A water-cooled shaft holds an electrode wheel and carries 12 kA to it, turning at about 3 rpm. All positions run back from the wheel's middle plane. The hub's face is at 26 mm, with four M8 screws on a 41 mm circle and a 5 mm pin 21 mm off centre; its 54 mm socket centres the shaft. Ball bearings 55 x 90 x 18 mm sit at 49 to 67 and 183 to 201 mm. Sliding contacts with a 62 mm bore cover 83 to 167 mm. Cassette lip seals for a 54 mm shaft, each running on its own stainless sleeve, sit at 36 to 44 and 204 to 212 mm. A water union with M22 x 1.5 thread screws in at 220 mm, and its 8 mm feed tube passes right through, with water returning round it. The wheel carries 6.6 kN radially. Yearly need: 24.

Current decides the material: copper, turned from bar. The diameter falls from 62 mm at the contacts to 55 mm at the bearings and 54 mm at the ends, so bearings and seals go on from either end and the bearings meet a shoulder.

A 20.5 mm bore leaves a wide ring round the feed tube for the returning water. At the hub's face, after the screw and pin holes, a 30 mm recess for an O-ring and the chamfers, 1,280 mm² of copper remains: 12,000 / 1,280 = 9.4 A/mm², beside the water.

Bending is greatest at the front bearing: 6,600 × 58 = 383,000 N mm, divided by 16,000 mm³, gives 24 MPa.

The M8 threads are 18 mm deep because copper is soft. Outside them only 2.5 mm of wall remains, so their circle must be drilled accurately.

CAD program (build123d, mm):

```python
"""Wheel shaft."""

import math
from functools import cache
from build123d import *

def both(offset, middle=0):
    return (middle - offset, middle + offset)


def ring(d, count, start=0, at=(0, 0)):
    turns = [math.radians(start + 360 * k / count) for k in range(count)]
    return [(at[0] + d / 2 * math.cos(t), at[1] + d / 2 * math.sin(t)) for t in turns]


CORE = {3: 2.5, 4: 3.3, 5: 4.2, 6: 5, 8: 6.8, 10: 8.5, 12: 10.2, 16: 14, 20: 17.5, 27: 25}
LEAD_IN = 0.5
RUN = 0.06
RING_PRESS = 0.01
WHEEL_Y = 875
RAM_Y = 1000
WHEEL_T = 16
HUB_T = 18
JOURNAL = 55
CONTACT_D = 62
SHAFT_END = 220
WATER_BORE = 20.5
HUB_SCREWS = ring(41, 4, 45)
HUB_PIN = (5, 12)
HUB_PIN_AT = (21, 0)
NOSE_D, NOSE_Y, NOSE_RECESS = 54, WHEEL_T / 2 + HUB_T, (30, 1.5)
UNION_THREAD = 22
HOUSING_L = 156
HOUSING_Y = RAM_Y - WHEEL_Y
HOUSING_FRONT, HOUSING_BACK = both(HOUSING_L / 2, HOUSING_Y)
HEAD_BEARING = (55, 90, 18)
LINER_LIP = 2


def on(side, level, points=((0, 0),)):
    """Places on the face that looks toward side, with z pointing out of it."""
    turn = {"+Z": (0, 0, 0), "-Z": (180, 0, 0), "-Y": (90, 0, 0), "+Y": (-90, 0, 0), "+X": (0, 90, 0), "-X": (0, -90, 0)}[side]
    k = "XYZ".index(side[1])
    return [Location((*p[:k], level, *p[k:]), turn) for p in points]


def drill(spots, d, depth):
    with Locations(*spots):
        Cylinder(d / 2, depth, align=(Align.CENTER, Align.CENTER, Align.MAX), mode=Mode.SUBTRACT)


def tap(spots, m, depth):
    """A blind thread, with its core hole three pitches deeper."""
    drill(spots, m, depth)
    drill(spots, CORE[m], depth + math.ceil(3 * (m - CORE[m])))


def outline(points, plane=Plane.XY):
    area = sum(a[0] * b[1] - a[1] * b[0] for a, b in zip(points, points[1:] + points[:1]))
    with BuildSketch(plane) as sketch:
        Polygon(*(points if area > 0 else points[::-1]), align=None)
    return sketch.sketch


def turned(steps, bores=(), start=0, edge=LEAD_IN):
    """The half section of a round piece along z, from (diameter, length) steps; corners that lead in are chamfered."""

    def side(rows, out):
        points, z = [], start
        for k, (d, length) in enumerate(rows):
            low, high = (d > 0 and all(out * (d - other) > 3 * edge for other, _ in rest) for rest in (rows[:k], rows[k + 1:]))
            points += [(d / 2 - out * edge, z), (d / 2, z + edge)] if low and edge else [(d / 2, z)]
            z += length
            points += [(d / 2, z - edge), (d / 2 - out * edge, z)] if high and edge else [(d / 2, z)]
        return points

    length = sum(step[1] for step in steps)
    inside = bores if isinstance(bores, list) else [(bores or 0, length)]
    return outline(side(steps, 1) + side(inside, -1)[::-1], Plane.XZ)


@cache
def make_wheel_shaft():
    shoulder = HOUSING_FRONT + LINER_LIP + HEAD_BEARING[2]
    contact, journal, nose = 2 * (HOUSING_Y - shoulder), (JOURNAL + RING_PRESS, HEAD_BEARING[2] + 1), NOSE_D - RUN / 2
    steps = [(nose, shoulder - journal[1] - NOSE_Y), journal, (CONTACT_D - RUN, contact), journal, (nose, SHAFT_END - shoulder - contact - journal[1])]
    bores = [NOSE_RECESS, (WATER_BORE, SHAFT_END - NOSE_Y - NOSE_RECESS[1] - 16), (UNION_THREAD, 16)]  # M22 x 1.5
    with BuildPart() as shaft:
        revolve(turned(steps, bores, start=NOSE_Y, edge=0.3), Axis.Z)
        tap(on("-Z", NOSE_Y, HUB_SCREWS), 8, 18)
        drill(on("-Z", NOSE_Y, [HUB_PIN_AT]), HUB_PIN[0] - RING_PRESS, HUB_PIN[1] / 2 + 1)
    return shaft.part


result = make_wheel_shaft()
```
